A palm-sized tracked robot has a soldered box hull. This panel closes one side and carries a drive servo and a free wheel. Two are needed a year, one left and one right.

Positions are x forward from midway between the axles, and height above the panel's foot, in mm.
- Floor at height 0; deck underside at 17.8. The 1.6 thick deck has edge notches 5.2 wide at x = ±13.
- Front plate's inner face at x = 38. The 1.6 thick rear panel's outer face is at x = −37; it has a 5 wide tab at height 8.9.
- Servo body 22.5 × 12.2, centred at (18.65, 6.4), inserted from below. Its ears bear on the inner face, with screws at x = 4.65 and 32.65.
- Servo clamp pegs, 2 in diameter, at the same x, height 15.
- Wheel bolt, M3, at (−24, 6.4), pulled fore and aft by 18 N, 10.8 out from mid-panel.
- M2 deck screw at (−3.5, 14.8).

The panel must solder to its neighbours and stay stiff under an overhung wheel, so I rout it from 1.6 mm glass epoxy, copper-clad on both faces: the left and right panels turn opposite faces to the solder inside the hull. The wheel bolt's moment is 18 × 10.8 = 194 N·mm. Across the bolt hole the section modulus is (17.8 − 3.2) × 1.6² / 6 = 6.2 mm³, so the stress is about 31 MPa, which is low for this laminate.

The servo gets a notch open at the foot, 22.7 mm wide and 12.5 mm high. Its end stops the body exactly in line with the two 2.4 mm screw holes. The screwed-on servo bridges the 5.3 mm strip that is left above it. The mouth is chamfered to lead the servo in.

Two 5 mm tabs locate the deck, and a notch at the rear takes the other panel's tab. Small reliefs let square corners seat fully. The deck screw's hole is 2.7 mm, wide enough to accept some error in the hull. Everything is a flat cut-out with no handed face, so one outline serves both sides.

The part in build123d (millimetres):

```python
"""Side wall. The servo slides into the large notch from below, and stops at its end, in line with its screws"""

from build123d import *

AXLE_X = 24
AXLE_Z = 19.5
SERVO_L, SERVO_W, SERVO_NOSE = 22.5, 12.2, 5.9
EAR_HOLES = 28
SERVO_MID = SERVO_NOSE - SERVO_L / 2
CLAMP_PAD = 4.4
CLAMP_GAP = SERVO_W / 2 + 0.3
CLAMP_PEG_D = 2
CLAMP_PEG_Y = CLAMP_GAP + CLAMP_PAD / 2
LAMINATE = 1.6
DECK_TOP = 32.5
DECK_Z = DECK_TOP - LAMINATE
DECK_FRONT = 38
HULL_Z = 11.5
FLOOR_TOP = HULL_Z + LAMINATE
HULL_REAR = -37
WALL_H = DECK_Z - FLOOR_TOP
TAB_PLAY = 0.1
ROUTER_R, CORNER_RELIEF_R = 0.8, 0.5
TAB_W, TAB_LEAD_IN, DECK_TAB_X = 5, 0.4, (-13, 13)  # the walls are tabbed into the deck and into each other
M2_MEDIUM = 2.4
M2_WIDE = 2.7
M3_CLEAR = 3.2
BLOCK = 6
DECK_SCREW_X, DECK_SCREW_Z = -3.5, DECK_Z - BLOCK / 2  # a driver passes between the sprockets
SERVO_SCREW_X = [AXLE_X + SERVO_MID + k * EAR_HOLES / 2 for k in (-1, 1)]
PITCH = 2.54


def row(count, pitch=PITCH):
    return [(k - (count - 1) / 2) * pitch for k in range(count)]


def corners(sketch, *places):
    return [min(sketch.vertices(), key=lambda v: (Vector(v) - Vector(place)).length) for place in places]


def notch_sketch(width):
    """A routed notch that is open toward +y, with its floor on the origin and reliefs for the square corners of what sits in it."""
    with BuildSketch() as notch:
        Rectangle(width + 2 * TAB_PLAY, BLOCK + 1, align=(Align.CENTER, Align.MIN))
        with GridLocations(width + 2 * (TAB_PLAY - CORNER_RELIEF_R), 0, 2, 1):
            Circle(CORNER_RELIEF_R)
    return notch.sketch


def tab_sketches():
    """A tab that points to +y from an edge through the origin, and the reliefs at its root."""
    with BuildSketch() as tab:
        Rectangle(TAB_W, LAMINATE, align=(Align.CENTER, Align.MIN))
        chamfer(tab.vertices().group_by(Axis.Y)[-1], TAB_LEAD_IN)
    with BuildSketch() as reliefs:
        with GridLocations(TAB_W + 2 * CORNER_RELIEF_R, 0, 2, 1):
            Circle(CORNER_RELIEF_R)
    return tab.sketch, reliefs.sketch


AXLE_H, DECK_SCREW_H = AXLE_Z - FLOOR_TOP, DECK_SCREW_Z - FLOOR_TOP  # above the foot of a wall
WALL_HOLES = [(-AXLE_X, AXLE_H, M3_CLEAR), (DECK_SCREW_X, DECK_SCREW_H, M2_WIDE), *[(x, AXLE_H, M2_MEDIUM) for x in SERVO_SCREW_X]]
WALL_PEG_HOLES = [(x, AXLE_H + CLAMP_PEG_Y, CLAMP_PEG_D + 2 * TAB_PLAY) for x in SERVO_SCREW_X]

notch, (tab, reliefs) = notch_sketch(TAB_W), tab_sketches()
seat_x, seat_l = AXLE_X + SERVO_MID, SERVO_L + 2 * TAB_PLAY
with BuildPart() as wall:
    with BuildSketch() as outline:
        with Locations((HULL_REAR, 0)):
            Rectangle(DECK_FRONT - HULL_REAR, WALL_H, align=Align.MIN)
        with Locations((seat_x, 0)):
            RectangleRounded(seat_l, 2 * AXLE_H + SERVO_W, ROUTER_R, mode=Mode.SUBTRACT)
        chamfer(corners(outline, *[(seat_x + x, 0) for x in row(2, seat_l)]), ROUTER_R)
        with Locations(*[(x, WALL_H) for x in DECK_TAB_X]):
            add(tab)
            add(reliefs, mode=Mode.SUBTRACT)
        with Locations(Location((HULL_REAR + LAMINATE, WALL_H / 2, 0), 90)):
            add(notch, mode=Mode.SUBTRACT)
        for x, y, d in WALL_HOLES + WALL_PEG_HOLES:
            with Locations((x, y)):
                Circle(d / 2, mode=Mode.SUBTRACT)
    extrude(amount=LAMINATE)

result = wall.part
```
